Two flat plates, each 2 mm thick, carry the shoulder joint of an arm support and lie against opposite sides of a round tube, 19 mm outside and 17 mm inside. We need the part inside the tube's top end that the plates are fastened to. With the tube's end as datum, each plate has two M4 × 8 screws, 8 and 28 mm below it, passing through clearance holes in plate and tube. The plates run on upward past the tube's end, 19 mm apart. A 100 N snag at the shoulder pivot, 75 mm above the screws' midpoint, brings 7.5 N m in the plane of the plates. Rain must be kept from running in at the top. It is used outdoors, and we build 1,000 a year.

The tube's 1 mm wall would hold barely one and a half turns of M4 thread, so the threads go in a solid plug of 6061-T6. It is turned, then cross-drilled and tapped in a jig, and anodised.

The body is 16.7 mm across, 0.15 mm clear all round in the bore, so tight screws can hardly squeeze the tube. It is 35 mm long, so it ends 7 mm below the lower screws' centres, and a 1 mm chamfer leads it in.

A 2 mm cap rests on the tube's end. It sets the depth of the holes and covers the opening. At 18.6 mm it stays clear of both plates.

The snag loads a screw with 7,500 / 20 / 2 + 100 / 4 = 213 N. Each screw enters the block by 4.85 mm, so the bearing stress is 213 / (4 × 4.85) = 11 MPa.

CAD program (build123d, mm):

```python
"""Head block."""

from build123d import *

TOP_D = 19
TUBE_END_Z, TUBE_SCREW_Z = -57, (-65, -85)
BLOCK_D, BLOCK_L, BLOCK_CAP = 16.7, 35, 2


def turned(profile):
    """A body of revolution about z through points (diameter, z, chamfer)."""
    with BuildPart() as part:
        with BuildSketch(Plane.XZ):
            Polygon(*[(d / 2, z) for d, z in chamfered(profile)], align=None)
        revolve(axis=Axis.Z)
    return part.part


def chamfered(profile):
    points = []
    for k, (d, z, *edge) in enumerate(profile):
        for near in (profile[k - 1], profile[(k + 1) % len(profile)]) if edge else ():
            way = Vector((near[0] - d) / 2, near[1] - z).normalized() * edge[0]
            points.append((d + 2 * way.X, z + way.Y))
        points += [] if edge else [(d, z)]
    return points


BLOCK = [(0, -BLOCK_L), (BLOCK_D, -BLOCK_L, 1), (BLOCK_D, 0), (TOP_D - 0.4, 0), (TOP_D - 0.4, BLOCK_CAP, 0.5), (0, BLOCK_CAP)]

with BuildPart() as block:
    add(turned(BLOCK))
    with Locations(*[Plane((0, 0, z - TUBE_END_Z), z_dir=(0, 1, 0)) for z in TUBE_SCREW_Z]):
        Cylinder(4 / 2, TOP_D, mode=Mode.SUBTRACT)  # M4

result = block.part
```
